The part joins a stepper motor to a pump head and encloses the piston between them. Datum: head's underside z = 0, motor toward -z, piston axis x = y = 0; mm.

- Head: register 60 across and 2.2 deep, open inward to 54; M4 threads on a 47.14 square.
- Motor: NEMA 23, pilot 38.1 x 1.6, holes on the same square.
- Piston skirt: 55 across, 9.5 high. It travels 8.5 and touches the head at the top; the housing is its lower stop, at 730 N.
- Ball nut's flange, 29 across, hangs 2.5 below the skirt, and the ends of its three screws 3.
- Two guide rods, 4 x 22, at x ± 23.2, parallel to the axis.
- Position sensor M5 x 0.5, pointing at the axis from +y, at z -6.
- The pump hangs with -y down; a leak must drain and show.
- Room: 31.5 from the axis in x. Two pillars, 8 across and parallel to the axis, stand at x ± 26.5, y -33.5.
- Number needed: 1,500 a year.

Motor, rods and piston must share one axis, so I mill one block of 6061-T6 and cut spigot, bore and rod seats in a single set-up. The motor's recess opens on the other face: for it I turn the block over and centre it on the floor's 30 hole, bored in the first set-up. It is anodised against drips.

The skirt's height and travel put the stop face 18 below the head. A 6 floor under it leaves 6 - 3 - 1.6 = 1.4 between the nut's screws and the motor's pilot. Most of the stop's load passes through this floor straight onto the motor's face.

The bore is 56, 0.5 clear of the skirt all round. The outside is 62 square, which leaves 3 at the middle of each side, with corners cut to 76 across, 0.7 clear of the pillars. That leaves material around four 4.3 holes, through which long bolts clamp motor and housing to the head together.

A 59.9 spigot centres it in the head, and a 38.16 recess takes the motor. Rod holes are 3.98 for a press fit. On the lowest side a 3 hole, just above the floor, drains leaks and lets the piston breathe.

The part in build123d (millimetres):

```python
"""Piston housing. Its z = 0 is the motor's face, and the head's underside is z = 24.

Z_BOTTOM, Z_PISTON, Z_MOTOR and HOME_Z are heights in the whole pump.
"""

import math
from build123d import *

X, Y, Z = Vector(1, 0, 0), Vector(0, 1, 0), Vector(0, 0, 1)
CLEAR = {2: 2.2, 2.5: 2.9, 3: 3.4, 4: 4.3, 5: 5.3}
Z_BOTTOM = 68.5
STROKE = 7.5
OVERRUN = 0.5
TRAVEL = STROKE + 2 * OVERRUN
SKIRT_D, SKIRT_L = 55, 9.5
Z_PISTON = Z_BOTTOM - TRAVEL - SKIRT_L
Z_MOTOR = 44.5
MOTOR_PILOT = 38.1
MOTOR_HOLES = 47.14
HOUSING_D, HOUSING_W, HOUSING_FLOOR, PILOT_SEAT, SPIGOT_L = 76, 62, Z_PISTON - Z_MOTOR, 2.5, 2
HOUSING_BORE, FLOOR_BORE, WEEP_D, WEEP_Z = SKIRT_D + 1, 30, 3, HOUSING_FLOOR + 2
SPIGOT_SEAT = 60
SPIGOT_D, PILOT_BORE = SPIGOT_SEAT - 0.1, MOTOR_PILOT + 0.06  # the bore takes the NEMA 23 pilot
RODS = [(s * 23.2, 0) for s in (-1, 1)]
ROD_D = 4
MOTOR_SCREWS = [(sx * MOTOR_HOLES / 2, sy * MOTOR_HOLES / 2) for sx in (-1, 1) for sy in (-1, 1)]
HOME_D = 5
HOME_Z = Z_PISTON + SKIRT_L + HOME_D / 2
TIGHT = 0.02


def at(x, y, z, way=Z):
    """The place of a piece whose own z points along way."""
    return Plane((x, y, z), x_dir=Z.cross(way) * math.copysign(1, way.X) if way.X else X, z_dir=way).location


def outline(*corners):
    """A face through corners (u, v) or (u, v, radius)."""
    with BuildSketch(mode=Mode.PRIVATE) as face:
        Polygon(*[c[:2] for c in corners], align=None)
        for u, v, r in (c for c in corners if len(c) == 3):
            fillet(face.vertices().sort_by_distance((u, v))[0], r)
    return face.face() if face.face().normal_at().Z > 0 else -face.face()


def turned(*corners, place=Location(), mode=Mode.ADD):
    """A profile of (radius, z), revolved."""
    revolve(place * (Plane.XZ * outline(*corners)), Axis(place), mode=mode)


def rod(d, z0, z1, place=Location(), mode=Mode.ADD):
    with Locations(place * Pos(0, 0, (z0 + z1) / 2)):
        Cylinder(d / 2, abs(z1 - z0), mode=mode)


h, bore, spigot, pilot = Z_BOTTOM - Z_MOTOR, HOUSING_BORE / 2, SPIGOT_D / 2, PILOT_BORE / 2
top = h + SPIGOT_L
with BuildPart() as housing:
    turned((pilot, 0), (HOUSING_D / 2, 0), (HOUSING_D / 2, h), (spigot, h), (spigot, top - 0.5), (spigot - 0.5, top), (bore, top),
           (bore, HOUSING_FLOOR), (FLOOR_BORE / 2, HOUSING_FLOOR), (FLOOR_BORE / 2, PILOT_SEAT), (pilot, PILOT_SEAT))
    Box(HOUSING_W, HOUSING_W, 3 * h, mode=Mode.INTERSECT)
    for x, y in MOTOR_SCREWS:
        rod(CLEAR[4], 0, h, Pos(x, y), Mode.SUBTRACT)
    for x, y in RODS:
        rod(ROD_D - TIGHT, 0, HOUSING_FLOOR, Pos(x, y), Mode.SUBTRACT)
    rod(WEEP_D, 0, HOUSING_W / 2, at(0, 0, WEEP_Z, -Y), Mode.SUBTRACT)  # breather and weep hole; the pump hangs with -y down
    rod(HOME_D, bore - 0.5, HOUSING_W / 2, at(0, 0, HOME_Z - Z_MOTOR, Y), Mode.SUBTRACT)  # M5 x 0.5 for the home sensor

result = housing.part
```
